The hollow column of a C-frame press needs a back. The two side plates carry the press force; this part ties them together and gives access to the electrical parts inside.

Heights in mm above the frame's foot:
- The side plates' inner faces are 458 apart. Their rear edge is upright from 1020 down to 55, then runs forward at 45 degrees to the foot. The part lies flush with that edge.
- A tuning unit, 380 wide and about 370 high, is passed in from behind, and hands must reach fittings from 100 to 800.
- A removable cover closes the access. Its M5 screws come from behind at 102.5, 347.5, 592.5 and 837.5, each 210 to either side of the middle. Their far side is out of reach once the cover is on.

Yearly need: 200.

The rear edge has one corner, so one sheet with one 45 degree fold follows it from the top to the foot. That saves a second plate and a weld across the column. It is 3 mm S235, 458 mm wide, laser cut and folded with a 3 mm inside radius, then welded between the side plates.

The access opening is 400 x 780 mm, from 80 to 860 mm above the foot. The tuning unit passes with 10 mm to spare on each side, and the fittings up to 800 mm can be reached. A strip of 29 mm remains along each side plate and stiffens its rear edge, but nothing crosses the opening: the back ties the two together only above it, by 160 mm of sheet, and below it, by 25 mm of upright sheet and the sloping foot. The opening's corners have 15 mm radius.

Eight 6.4 mm holes in the strips take press-in M5 nuts, so the cover's screws need no hand behind the plate.

CAD program (build123d, mm):

```python
"""Back plate. The frame's foot is z = 740, and +y points to the rear."""

import math
from build123d import *

def grid(us, vs):
    return [(u, v) for u in us for v in vs]


def both(u):
    return (-u, u)


def row(count, pitch, middle=0):
    return [middle + (k - (count - 1) / 2) * pitch for k in range(count)]


CLINCH_HOLE = {3: 4.2, 4: 5.4, 5: 6.4, 6: 8.7}
BASE_D = 1050
BASE_H = 740
FRAME_W, SIDE_T, SKIN_T = 470, 6, 3
INNER_W = FRAME_W - 2 * SIDE_T
BACK_Y = 1105
TOP_Z = 1760
TAIL_Z = BASE_H + BACK_Y - BASE_D
BACK_OPENING, BACK_OPENING_Z = (400, 780), 1210
BACK_SCREWS = grid(both(BACK_OPENING[0] / 2 + 10), row(4, 245))


def pad(size, start, end, at=((0, 0),), on=Plane.XY, r=0, mode=Mode.ADD):
    with BuildSketch(on.offset(start)) as s:
        with Locations(*at):
            RectangleRounded(*size[:2], r) if r else Rectangle(*size[:2])
    extrude(s.sketch, end - start, dir=on.z_dir, mode=mode)


def boss(d, start, end, at=((0, 0),), on=Plane.XY, mode=Mode.ADD):
    with BuildSketch(on.offset(start)) as s:
        with Locations(*at):
            Circle(d / 2)
    extrude(s.sketch, end - start, dir=on.z_dir, mode=mode)


def holes(d, start, end, at=((0, 0),), on=Plane.XY):
    boss(d, start, end, at, on, Mode.SUBTRACT)


def window(size, start, end, at=((0, 0),), on=Plane.XY, r=0):
    pad(size, start, end, at, on, r, Mode.SUBTRACT)


def folded(line, t, r, start, end, on=Plane.YZ):
    """Sheet of thickness t along a middle line, with inside radius r at every corner."""
    with BuildSketch(on.offset(start)) as s:
        with BuildLine() as middle:
            FilletPolyline(*line, radius=r + t / 2)
        trace(middle.edges(), line_width=t)
    extrude(s.sketch, end - start, dir=on.z_dir)


def about(centre, points):
    return [(centre[0] + u, centre[1] + v) for u, v in points]


y, z = BACK_Y - SKIN_T / 2, TAIL_Z + SKIN_T / 2 * math.tan(math.radians(22.5))
run = z - BASE_H - SKIN_T / 2
with BuildPart() as p:
    folded([(y, TOP_Z), (y, z), (y - run, z - run)], SKIN_T, SKIN_T, *both(INNER_W / 2))
    window(BACK_OPENING, -BACK_Y, 0, [(0, BACK_OPENING_Z)], Plane.XZ, 15)
    holes(CLINCH_HOLE[5], -BACK_Y, 0, about((0, BACK_OPENING_Z), BACK_SCREWS), Plane.XZ)

result = p.part
```
